Design the rear half of a touchscreen housing for a bench instrument, 300 a year; any mould must be two-part, without slides. Take the middle of the front face as datum. The front half ends 10 mm behind it, 186 wide, from 62 below to 58 above with a top edge arched by 3, and has screws at ±83.5, 42 below and 38 above. A steel tongue's rear face lies 28 behind, with screws at ±17, ±42. A computer board's rear face lies 22 behind, with screws at ±46, ±32. A hollow neck, 70 × 23 with 7 mm corners and centred 22 behind, enters from below and ends inside the housing, 53 below the middle; cooling air is drawn down it. A stop key's lead enters the top at 36 right, 28 behind. Pushing the screen with 100 N near its top pulls the two upper tongue screws with 55 N each. The screen leans back 22.5°, so the housing's lower rear edge is its lowest. Spills must drain, and a bag pole passes 99 from the middle.

All the fixings stand at different depths, which moulded bosses solve in one piece. The half is injection moulded in ABS V0 with a 2.5 mm wall and is 30 mm deep. Its width of 186 mm leaves 6 mm to the pole. Bosses 6 mm across rise to 28 and 22 mm behind the front for the tongue and the computer; their 2.35 mm holes take 2.9 mm tapping screws. The 55 N pull is to be tested on them.

The neck passes through a notch that is open toward the front half. Its sides lean 3°, so the two mould halves shut along them and no slide is needed. The notch clears the neck by at least 0.3 mm.

Sixteen slots near the top let air in, and two at the lower edge let liquid out. The 8 mm hole for the stop key's lead lies across the mould's direction, so it is drilled.

The model, in CadQuery:

```python
"""Screen back."""

import math
import cadquery as cq

SIDES = (-1, 1)
SCREEN_HALF, SCREEN_BOTTOM, SCREEN_TOP, SCREEN_ARCH, SCREEN_CORNER = 93, -62, 58, 3, 9
BEZEL_DEPTH, SCREEN_DEPTH, SCREEN_WALL = 10, 40, 2.5
CASE_SCREWS = [(s * 83.5, v) for s in SIDES for v in (-42, 38)]
NECK_W = -22
NECK_TOP = (70, 23)
NECK_R = 7
NOTCH_PLAY, NOTCH_LEAN = 0.3, 3  # the neck's notch in the screen's back; the mould shuts along its leaning sides
TONGUE_W = -28
TONGUE_SCREWS = [(s * 17, v) for s in SIDES for v in (-42, 42)]
SCREEN_WEEPS = [(s * 70, -57.5) for s in SIDES]  # at the housing's lowest edge, below the neck's rim
SCREEN_VENTS = [(s * (32 + 6 * k), 45) for s in SIDES for k in range(8)]  # the fan draws air through them and down the neck
COMPUTER_W = -22
COMPUTER_SCREWS = [(su * 46, sv * 32) for su in SIDES for sv in SIDES]
STOP_KEY_U = 36
STOP_KEY_W = -28


def tan(angle):
    return math.tan(math.radians(angle))


def post(at, d, z0, z1, draft):
    """A round boss or hole at each point, d across at z0 and widening toward z1 by the draft."""
    height = abs(z1 - z0)
    far = d / 2 + height * tan(draft)
    way = cq.Vector(0, 0, math.copysign(1, z1 - z0))
    cone = cq.Solid.makeCone(d / 2, far, height, cq.Vector(0, 0, z0), way)
    return cq.Workplane("XY").pushPoints(at).eachpoint(lambda loc: cone.moved(loc))


STOP_KEY_HOLE = (STOP_KEY_U, SCREEN_TOP + 5, STOP_KEY_W)
STOP_KEY_WAY = 8  # passes the key's plug


def screen_outline(w, inset):
    """The housing's outline at depth w; it draws in from the joint."""
    less = inset + abs(w + BEZEL_DEPTH) * tan(1)
    u, low, high = SCREEN_HALF - less, SCREEN_BOTTOM + less, SCREEN_TOP - less
    outline = (
        cq.Workplane("XY", origin=(0, 0, w))
        .moveTo(-u, high)
        .lineTo(-u, low)
        .lineTo(u, low)
        .lineTo(u, high)
        .threePointArc((0, high + SCREEN_ARCH), (-u, high))
        .close()
        .val()
    )
    return outline.fillet2D(SCREEN_CORNER - less, outline.Vertices())


def screen_body(inset):
    """The back half of the housing as a solid, from the joint to its floor."""
    outlines = [screen_outline(w, inset) for w in (-BEZEL_DEPTH, -SCREEN_DEPTH + inset)]
    body = cq.Workplane(obj=cq.Solid.makeLoft(outlines, True))
    return body.faces("<Z").edges().fillet(4 - inset)


def neck_notch():
    """The notch in the housing's floor through which the neck rises."""
    u, w = NECK_TOP[0] / 2 + NOTCH_PLAY, NECK_W - NECK_TOP[1] / 2 - NOTCH_PLAY
    mouth = u + (-BEZEL_DEPTH - w) * tan(NOTCH_LEAN)
    return (
        cq.Workplane("XZ", origin=(0, SCREEN_BOTTOM, 0))
        .polyline([(-u, w), (u, w), (mouth, -BEZEL_DEPTH), (-mouth, -BEZEL_DEPTH)])
        .close()
        .extrude(5, both=True)
        .edges("|Y")
        .edges("<Z")
        .fillet(NECK_R)
    )


def back_moulding():
    floor = -SCREEN_DEPTH + SCREEN_WALL
    joint = cq.Workplane("XY", origin=(0, 0, -BEZEL_DEPTH))
    outside = cq.Workplane("XY", origin=(0, 0, -SCREEN_DEPTH))

    back = screen_body(0).cut(screen_body(SCREEN_WALL)).cut(neck_notch())
    for at, top in ((TONGUE_SCREWS, TONGUE_W), (COMPUTER_SCREWS, COMPUTER_W)):
        back = back.union(post(at, 6, top, floor - 0.5, 1))
        back = back.cut(post(at, 2.35, top, floor, -0.55))

    back = back.union(post(CASE_SCREWS, 9.6, -BEZEL_DEPTH, floor - 0.5, 0.6))  # screw wells
    webs = (
        joint.pushPoints([(u + math.copysign(5.7, u), v) for u, v in CASE_SCREWS])
        .rect(3.4, 1.2)
        .extrude(floor + 0.5 + BEZEL_DEPTH, taper=-0.6)
    )
    back = back.union(webs)
    back = back.cut(post(CASE_SCREWS, 6.1, -BEZEL_DEPTH - 3, -SCREEN_DEPTH, 0.6))

    back = back.cut(outside.pushPoints(SCREEN_VENTS).slot2D(14, 2.5, 90).extrude(SCREEN_WALL))
    back = back.cut(outside.pushPoints(SCREEN_WEEPS).slot2D(10, 2.5).extrude(2 * SCREEN_WALL))
    return back.cut(joint.pushPoints(CASE_SCREWS).circle(3.2 / 2).extrude(-3))


def make_screen_back():
    # for the stop key's lead
    lead = cq.Workplane("XZ", origin=STOP_KEY_HOLE).circle(STOP_KEY_WAY / 2).extrude(10)
    return back_moulding().cut(lead)


result = make_screen_back()
```
